Water and cutting oil must not get in under a motor's power receptacle, which is screwed onto the roof of a cast box about 38 mm square. About the receptacle's axis, its flange is 35 mm square, its 25.4 mm barrel passes through a roof opening 26.8 mm wide at the top, and four metal stops, 6 mm in diameter and 0.8 mm high, carry the flange on a 27 mm square with the screws running through them. The seal has to fill the gap that the stops leave, without getting between them and the flange, since they also earth the receptacle; 20,000 a year.

The gap is flat and 0.8 mm high, so a flat sheet will seal it. Nitrile stands the oil, and 1 mm of it is squeezed by a fifth when the flange lands on its stops. Tightening the screws further can't crush it.

The holes for the stops are 6.4 mm, 0.2 mm clear all round, so the rubber stays off the contact faces. Between each of them and the 26.2 mm centre opening 2.8 mm of rubber remains. The roof backs 2.5 mm of it, the narrowest sealing path round the barrel. The outline is 37.5 mm square with rounded corners, which covers the whole flange and stays on the box's roof. With no feature out of the plane, one stroke of a steel-rule die cuts the outline and all five holes.

CAD program (FreeCAD, mm):

```python
"""Power gasket."""

import FreeCAD as App
import Part
from FreeCAD import Vector

STOP_HOLE = 6.4
POWER_GASKET = 37.5
POWER = dict(thread=28.6, flange=35, holes=27, high=22.2, back=25.4, cutout=26.2)  # 1 1/8-18 UNEF
SHELL_GASKET = 1


def square(side):
    return [(x * side / 2, y * side / 2) for x, y in ((1, 1), (-1, 1), (-1, -1), (1, -1))]


def make_power_gasket():
    corner = Vector(-POWER_GASKET / 2, -POWER_GASKET / 2, 0)
    gasket = Part.makeBox(POWER_GASKET, POWER_GASKET, SHELL_GASKET, corner)
    upright = [e for e in gasket.Edges if e.BoundBox.ZLength > SHELL_GASKET / 2]
    gasket = gasket.makeFillet(3.5, upright)
    holes = [Part.makeCylinder(POWER["cutout"] / 2, SHELL_GASKET + 2, Vector(0, 0, -1))]
    for x, y in square(POWER["holes"]):
        holes.append(Part.makeCylinder(STOP_HOLE / 2, SHELL_GASKET + 2, Vector(x, y, -1)))
    return gasket.cut(holes)


result = make_power_gasket()
Part.show(result)
```
